Between a motor shaft and the spindle of its position encoder sits a loose middle piece that turns one with the other. The shaft's end face, 22 mm across, is the datum; it has a slot 4 mm wide and 3.5 mm deep. The spindle's face, 18 mm across, stands 3 mm behind it with an equal slot at right angles. The two axes may be slightly offset, and the distance between the faces varies by up to 0.45 mm either way. There must be no backlash, since every count of the encoder matters, and the torque is only that of two small bearings. Speed is 2,000 rpm and the air about 100 °C. The opening round it is 40 mm wide.

A cross-slot disc lets the axes run offset: one tongue slides in each slot, at right angles. At 100 °C acetal would creep, so it is moulded in PEEK, which also slides dry.

The disc is 18 mm across, like the spindle, and 2 mm thick. In the 3 mm between the faces that leaves 0.5 mm a side, enough for the 0.45 mm of variation.

Backlash is removed by springing. Each tongue is 4.04 mm wide for a 4 mm slot, and a 1.2 mm slit divides it into two leaves about 1.4 mm thick, which close as they enter. I expect it to slide with 30 to 40 N, to be tested. The tips have 0.8 mm chamfers so that they find the slots blind. A 7 mm hole through the middle parts each tongue into two short lengths.

CAD program (CadQuery, mm):

```python
"""Coupling. The middle of a cross-slot coupling. Each tongue is slit, and springs into its slot without backlash; it should slide with 30 to 40 N, which is still to be tested.

Z = 0 is the disc's face toward the shaft, 0.5 mm behind the shaft's end face; Z points to the encoder's spindle.
"""

import cadquery as cq

COUPLING_D = 18
COUPLING_T = 2
TONGUE = 4
SLOT_DEPTH = 3.5
TONGUE_FIT = 0.04
TONGUE_SLIT = 1.2
TONGUE_LEAD = 0.8


def disc(z, d, t):
    return cq.Workplane("XY", origin=(0, 0, z)).circle(d / 2).extrude(t)


side, slit = (TONGUE + TONGUE_FIT) / 2, TONGUE_SLIT / 2
profile = [(slit, 0), (side, 0), (side, SLOT_DEPTH - TONGUE_LEAD), (side - TONGUE_LEAD, SLOT_DEPTH), (slit + 0.1, SLOT_DEPTH)]

part = disc(0, COUPLING_D, COUPLING_T)
for plane in (
    cq.Plane(origin=(0, 0, 0), xDir=(0, 1, 0), normal=(-1, 0, 0)),
    cq.Plane(origin=(0, 0, COUPLING_T), xDir=(1, 0, 0), normal=(0, -1, 0)),
):
    for sign in (1, -1):
        tongue = (
            cq.Workplane(plane)
            .polyline([(sign * x, y) for x, y in profile])
            .close()
            .extrude(COUPLING_D / 2 - 1, both=True)
        )
        part = part.union(tongue)
part = part.cut(disc(-SLOT_DEPTH, 7, COUPLING_T + 2 * SLOT_DEPTH))

result = part
```
